- Forms one half of the path of a 13 mm roller that steers a swivelling slide.
- Datum: swivel axis; angles from this half's straight, heights from the base plate.
- Roller centre: straight toward the axis from 41 to 26 mm, joined by a 17 mm corner to a 61.5 mm arc. The roller starts 4.2 mm up, its stud's head 2.8 mm up.
- Sets by ±5° on a 21.98 mm journal, moved by an M5 screw 67 mm out, 6 mm up. M4 threads for holding it: radius 75.5 mm at 6° and 18.5°, radius 50 mm at −16.7°.
- The other half's plate, also set ±5°, fills the lowest 6.9 mm from 38° and within 14.5 mm of the axis, and full height from 59.5°. The path must stay closed.
- An 11 mm sleeve stands 32 mm out at 45°; a lever sweeps 12.4 mm up.
- Roller load 80 N, greased. 1,000 a year.

Rolling contact under 80 N calls for a hard track, so the plate is milled from 16MnCr5, case-hardened and ground. At 12 mm thick it stays 0.4 mm under the lever.

The track is 9.5 mm deep. Its 2.5 mm floor clears the stud's head by 0.3 mm. The straight is 13.04 mm wide to guide the roller closely; the corner widens this to 13.2 mm for the arc.

From 26° the underside is cut away to 7.1 mm, which leaves a 4.9 mm tongue that ends at 49°. It overlaps the other plate by 11°, and still by 1° when both are set fully apart. At the tongue's end the inner flank falls back 0.25 mm and the outer 0.13 mm, so the roller meets no step. When both plates are set fully apart, their ramps meet and the roller crosses a shallow dip of about 0.2 mm.

A closed collar with a 22 mm bore, also 4.9 mm thick, shares the journal with the other plate. Curved slots let the plate turn past its clamp screws, whose heads sink 4 mm. A wide curved opening clears the drive sleeve.

CAD program (FreeCAD, mm):

```python
"""Upper cam plate."""

import FreeCAD as App
import Part
from FreeCAD import Vector
from math import atan2, cos, degrees, radians, sin, sqrt

TRACK_R, CORNER_R, TRACK_W = 61.5, 17, 13.2
STRAIGHT_W = 13.04  # the straights are ground to the roller, and widen to TRACK_W through the corners
ROLLER_END, OVERTRAVEL = 26, 1.5  # roller to swivel axis at the longest stroke, and the track beyond it
SWIVEL = 90
CLEAR = {2: 2.4, 3: 3.4, 4: 4.5, 5: 5.5}  # clearance holes
PITCH = {2: 0.4, 2.5: 0.45, 3: 0.5, 4: 0.7, 5: 0.8, 6: 1}
CAM_T, CAM_R, CAM_END, CAM_FLOOR, CAM_ROOT, LAP, LAP_GAP = 12, 81, -9.5, 2.5, 0.5, 7, 0.1
LOBE_R, LOBE_ANGLE, LOBE_CORNER, LOBE_ROOT = 56, -28, 3, 4.5
WEB_ANGLE = 39.5
COLLAR_D = 29
COLLAR_GAP = 0.5
TONGUE_RAMP, RAMP_ANGLE = 0.2, 2.5  # both flanks fall back toward a tongue's end
EYE_R, EYE_W, EYE_ANGLE = 32.5, 19.5, 37  # opening for the drive shaft
UPPER_LAP = (26, 49)
CLAMP_SLOTS = [(75.5, 0.5, 24.5), (50, -22, -11.5)]  # radius, from, to
CLAMP_W, CLAMP_DEPTH = 7.8, 4
SET_X = -67
SET_D = 5
SET_TAP = 16
RING_D = 22


def polar(radius, angle):
    """A point about the swivel axis; the angle counts from this plate's own straight, which is drawn along -X and mirrored onto +Y at the end."""
    return Vector(-radius * cos(radians(angle)), radius * sin(radians(angle)), 0)


DIAGONAL = Vector(1, 1, 0)


def line(start, end):
    return Part.LineSegment(start, end).toShape()


def sagitta_arc(start, end, sagitta):
    """An arc that bulges to the left of the way from start to end."""
    chord = end - start
    left = Vector(-chord.y, chord.x, 0).normalize()
    return Part.Arc(start, (start + end) * 0.5 + left * sagitta, end).toShape()


def radius_arc(start, end, radius):
    """The shorter arc of a radius, bulging to the left."""
    half = (end - start).Length / 2
    return sagitta_arc(start, end, radius - sqrt(radius**2 - half**2))


def collar_arc(radius, start, end):
    """The way round the far side of the collar, between two angles."""
    return Part.Arc(polar(radius, start), polar(radius, (start + end) / 2 + 180), polar(radius, end)).toShape()


def face(edges):
    return Part.Face(Part.Wire(edges))


def hole(diameter, depth, at, into, point=True):
    """A hole from a point on a face, along a direction; a blind one ends in the drill's point."""
    drill = Part.makeCylinder(diameter / 2, depth, at, into)
    if point:
        drill = drill.fuse(Part.makeCone(diameter / 2, 0, 0.3 * diameter, at + into * depth, into))
    return drill


def tapped(size, depth, at, into, pitch=None):
    """A blind thread, drilled three pitches deeper."""
    pitch = pitch or PITCH[size]
    thread = hole(size, depth, at, into, point=False)
    return thread.fuse(hole(size - pitch, depth + 3 * pitch, at, into)).removeSplitter()


def corners(solid, *points):
    """The upright edges over points of the outline."""
    return [
        e for e in solid.Edges
        if any((Vector(e.CenterOfMass.x, e.CenterOfMass.y, 0) - p).Length < 1e-3 for p in points)
    ]


def arc_slot(radius, start, end, width):
    outer, inner = radius + width / 2, radius - width / 2
    return face([
        radius_arc(polar(outer, start), polar(outer, end), outer),
        sagitta_arc(polar(outer, end), polar(inner, end), width / 2),
        radius_arc(polar(inner, start), polar(inner, end), inner),
        sagitta_arc(polar(inner, start), polar(outer, start), width / 2),
    ])


def flank(side):
    """One side of the track, 1 the outer and -1 the inner: where its straight begins and ends, where its corner ends, and the radii of corner and arc."""
    corner, arc = CORNER_R + side * STRAIGHT_W / 2, TRACK_R + side * TRACK_W / 2
    straight, y = sqrt((arc - corner) ** 2 - CORNER_R**2), -side * STRAIGHT_W / 2
    bend_end = polar(arc, degrees(atan2(CORNER_R, straight)))
    return Vector(OVERTRAVEL - ROLLER_END, y, 0), Vector(-straight, y, 0), bend_end, corner, arc


def track(tongue_end):
    """The roller's way through one cam plate: straight, corner, and an arc about the swivel axis. Corner and arc are finished before hardening"""
    sides, ends = [], []
    for side in (1, -1):
        start, bend, bend_end, corner, arc = flank(side)
        ramp, run_out = polar(arc, tongue_end - RAMP_ANGLE), arc + side * 2 * TONGUE_RAMP
        ramp_end, end = polar(run_out, tongue_end + RAMP_ANGLE), polar(run_out, SWIVEL)
        sides.append([
            line(start, bend),
            radius_arc(bend, bend_end, corner),
            radius_arc(bend_end, ramp, arc),
            line(ramp, ramp_end),
            radius_arc(ramp_end, end, run_out),
        ])
        ends.append((start, end))
    outer, inner = sides
    start_cap = sagitta_arc(ends[1][0], ends[0][0], STRAIGHT_W / 2)
    end_cap = sagitta_arc(ends[0][1], ends[1][1], TRACK_W / 2 + 2 * TONGUE_RAMP)
    return face(outer + [end_cap] + inner[::-1] + [start_cap])


def cam_blank(tongue_end):
    """The plate's outline at full thickness, with the ring's bore and the eye."""
    lobe_tip = polar(LOBE_R, LOBE_ANGLE)
    lobe_root = Vector(-sqrt(LOBE_R**2 - CAM_END**2), CAM_END, 0)
    heel, straight_end = Vector(-CAM_R, CAM_END, 0), Vector(-CAM_R, 0, 0)
    collar_lobe, collar_web = (polar(COLLAR_D / 2, angle) for angle in (LOBE_ANGLE, WEB_ANGLE))
    outline = face([
        line(collar_lobe, lobe_tip),
        radius_arc(lobe_tip, lobe_root, LOBE_R),
        line(lobe_root, heel),
        line(heel, straight_end),
        radius_arc(straight_end, polar(CAM_R, tongue_end), CAM_R),
        line(polar(CAM_R, tongue_end), polar(EYE_R, tongue_end)),
        line(polar(EYE_R, tongue_end), polar(EYE_R, WEB_ANGLE)),
        line(polar(EYE_R, WEB_ANGLE), collar_web),
        collar_arc(COLLAR_D / 2, WEB_ANGLE, LOBE_ANGLE),
    ])
    blank = outline.extrude(Vector(0, 0, CAM_T))
    blank = blank.makeFillet(LOBE_CORNER, corners(blank, lobe_tip))
    blank = blank.makeFillet(LOBE_ROOT, corners(blank, lobe_root, collar_lobe, collar_web))
    blank = blank.cut(Part.makeCylinder(RING_D / 2, CAM_T))
    return blank.cut(arc_slot(EYE_R, EYE_ANGLE, SWIVEL, EYE_W).extrude(Vector(0, 0, CAM_T)))


def lap_area(lap):
    """Where the other plate's tongue and collar lie over or under this plate's."""
    radius = COLLAR_D / 2 + COLLAR_GAP
    return face([
        line(polar(radius, SWIVEL), polar(2 * CAM_R, SWIVEL)),
        line(polar(2 * CAM_R, SWIVEL), polar(2 * CAM_R, lap[0])),
        line(polar(2 * CAM_R, lap[0]), polar(radius, lap[0])),
        collar_arc(radius, lap[0], SWIVEL),
    ])


def recess(sketch, floor, way):
    """The room above or below a floor of a hardened piece, with rounded roots."""
    room = sketch.translated(Vector(0, 0, floor)).extrude(Vector(0, 0, way * CAM_T))
    return room.makeFillet(CAM_ROOT, [e for e in room.Edges if abs(e.CenterOfMass.z - floor) < 1e-4])


lap = UPPER_LAP

cam = cam_blank(lap[1])
cam = cam.cut(recess(track(lap[1]), CAM_FLOOR, 1))
cam = cam.cut(recess(lap_area(lap), LAP + LAP_GAP, -1))
for slot in CLAMP_SLOTS:
    cam = cam.cut(arc_slot(*slot, CLEAR[4]).extrude(Vector(0, 0, CAM_T)))
    cam = cam.cut(recess(arc_slot(*slot, CLAMP_W), CAM_T - CLAMP_DEPTH, 1))
cam = cam.cut(tapped(SET_D, SET_TAP, Vector(SET_X, CAM_END, CAM_T / 2), Vector(0, 1, 0)))
cam = cam.removeSplitter()

result = cam.mirror(Vector(0, 0, 0), DIAGONAL)
Part.show(result)
```
